The front panel of a robot's computer box sits slightly inside the box, and a gap shows round it. A white rim should hide that gap and finish the front.

- The box's opening is 180.96 x 66.96 mm inside, and its corners have an inside radius of 1.52 mm.
- The panel's face lies 2.5 mm behind the box's front edge, and ends 0.5 mm short of the sides and top. Its top and bottom edges are folded back at an outer radius of 3 mm.
- The nearest fitting on the panel is a nut, 15 mm across its corners, centred 16.5 mm from one end of the opening and 12.5 mm from its bottom. A spanner isn't needed once the rim is on.
- The rim carries no load and must show no screws.
- 100 a year, indoors.

A rim without load needs only the right outline, so I mill it from white ABS sheet with a 2 mm cutter. A laser would melt and discolour the edges, which show here, and hot ABS gives off hydrogen cyanide. The colour goes right through, and the rim is bonded to the panel.

The sheet is 2.5 mm thick, which brings the rim level with the box's front edge. Outside it measures 180.36 x 66.36 mm, 0.3 mm less than the opening all round, so it drops in without fitting.

The border is 3 mm wide. It narrows the open gap at the sides and top from 0.5 to 0.3 mm but doesn't close it: the play that lets the rim drop in stays as a fine line. So the rim as drawn doesn't hide the gap. For that it must be milled from 4 mm sheet, with a lip 1.5 mm thick that reaches 1 mm past the opening at the sides and top and lies over the box's edge. The panel leaves no gap at the bottom, and there the rim must stay 2.5 mm thick, as the camera stands only 1 mm in front of the box. The border leaves 2.8 mm on the flat panel at each side for the bond, and still passes the nearest nut by 1.7 mm. Along the top and bottom the rim lies over the panel's folds, so the two sides do most of the holding. The outer corners are rounded to 1.52 mm and the inner ones to 1 mm.

The part in CadQuery (millimetres):

```python
"""Front bezel. z = 0 lies on the panel's face."""

import cadquery as cq

SHEET = 1.52
BOX_X = 92
BOX_Z = 158
BOX_TOP = 228
BOX_FLOOR, BOX_CEILING = BOX_Z + SHEET, BOX_TOP - SHEET
BEZEL_W, BEZEL_T, BEZEL_PLAY = 3, 2.5, 0.3  # the white rim round the panel

size = (2 * (BOX_X - SHEET - BEZEL_PLAY), BOX_CEILING - BOX_FLOOR - 2 * BEZEL_PLAY)
opening = (
    cq.Workplane("XY")
    .rect(*(side - 2 * BEZEL_W for side in size))
    .extrude(BEZEL_T)
    .edges("|Z")
    .fillet(1)
)
bezel = (
    cq.Workplane("XY")
    .rect(*size)
    .extrude(BEZEL_T)
    .edges("|Z")
    .fillet(SHEET)
    .cut(opening)
)

result = bezel
```
